A camera pillar swivels on this part, half a turn at a time, by hand. While its clamp is open the pillar tips with up to 6.5 N m, and the pivot alone must keep it upright.

Heights are from the base's top face. Upward from there come a thrust washer 35 across and 1 thick, the pillar's plate (7.7 thick, bore 14.975 after anodising), a washer 21 across, 1 thick with a 15.2 bore, and a 0.2 shim, 21 across. The pillar has a recess over them, 21.5 across, that ends at height 12.3. I want about 0.05 of end play.

The base has an oblong recess, 14.3 x 9 and 1.5 deep. Two M3 screws come up through it, 4.9 each side of the axis on the long centre line, and reach height 5.7. The yearly need is 600, for dusty places.

The journal and the underside of the head set the play, so both are turned in one set-up, in stainless 303, which doesn't rust against the anodised plate.

The journal is 14.91 mm across, for 0.065 mm of play in the bore. It is 9.95 mm long: the stack is 9.9, and 0.05 remains. The head is 21 mm across, to cover the upper washer, and 2 mm thick. It ends at height 11.95, 0.35 mm below the recess's ceiling.

When the pillar tips, it levers about the thrust washer's edge and lifts the head's far edge: 6.5 N m over 28 mm is 230 N. That pries the pivot about the journal's edge, with at most 230 x 18/12.4 = 330 N on one M3.

A milled foot, 14.25 x 8.95 mm and 1.3 deep, enters the base's recess. Its oblong shape takes the washers' friction, which would otherwise turn the pivot against its screws. Their threads are 8 mm deep; 7 mm of each screw engages.

The part in CadQuery (millimetres):

```python
"""Pivot. Its axis is z; the base's top face lies at z = 10.5, so heights above that face are z - 10.5."""

import math
import cadquery as cq

PITCH, CORE = 0.5, 2.5  # M3
POINT_ANGLE = 140
RUN_OUT = 2
THREAD_LEAD = 0.2
LEAD = 0.3
SIDES = (-1, 1)
BASE_TOP = 10.5
THRUST_THICK = 1
DISC_THICK = 6.5
DISC_SPIGOT_HEIGHT = 1.2
DISC_FOOT, DISC_TOP = BASE_TOP + THRUST_THICK, DISC_THICK + DISC_SPIGOT_HEIGHT
PIVOT, PIVOT_HEAD, PIVOT_HEAD_THICK = 15, 21, 2
PIVOT_PLAY = 0.09  # as turned; the plate's 25 um of hard anodising closes its bore by 0.025 and leaves 0.065
PIVOT_SHIM, END_PLAY = 0.2, 0.05  # the shim is picked from 0.1 to 0.5 at assembly, for this play
PIVOT_NECK = DISC_FOOT + DISC_TOP + THRUST_THICK + PIVOT_SHIM + END_PLAY
PIVOT_FOOT = (14.3, 9)
FOOT_PLAY = 0.05
FOOT_HEIGHT = 1.3
PIVOT_SCREWS, PIVOT_TAP = [(0, s * 4.9) for s in SIDES], (3, 8)  # one on each side of the axis
PIVOT_PROFILE = [
    ((PIVOT - PIVOT_PLAY) / 2 - LEAD, BASE_TOP), ((PIVOT - PIVOT_PLAY) / 2, BASE_TOP + LEAD), ((PIVOT - PIVOT_PLAY) / 2, PIVOT_NECK), (PIVOT_HEAD / 2, PIVOT_NECK),
    (PIVOT_HEAD / 2, PIVOT_NECK + PIVOT_HEAD_THICK - LEAD), (PIVOT_HEAD / 2 - LEAD, PIVOT_NECK + PIVOT_HEAD_THICK)]


def closed(profile):
    """An outside profile, closed along the axis."""
    return [(0, profile[0][1]), *profile, (0, profile[-1][1])]


def turned(profile):
    return cq.Workplane("XZ").polyline(profile).close().revolve(360, (0, 0), (0, 1))


def point_of(d, angle=POINT_ANGLE):
    return d / 2 / math.tan(math.radians(angle / 2))


def tapped(d, depth):
    """A tapped hole that runs up from the origin."""
    r, core, floor = d / 2, CORE / 2, depth + RUN_OUT * PITCH
    return turned([
        (0, 0), (r + THREAD_LEAD, 0), (r, THREAD_LEAD), (r, depth),
        (core, depth), (core, floor), (0, floor + point_of(CORE))])


foot = (
    cq.Workplane("XY", origin=(0, 0, BASE_TOP))
    .slot2D(PIVOT_FOOT[0] - FOOT_PLAY, PIVOT_FOOT[1] - FOOT_PLAY, 90)
    .extrude(-FOOT_HEIGHT)
)
pivot = turned(closed(PIVOT_PROFILE)).union(foot)
for x, y in PIVOT_SCREWS:
    pivot = pivot.cut(tapped(*PIVOT_TAP).translate((x, y, BASE_TOP - FOOT_HEIGHT)))

result = pivot
```
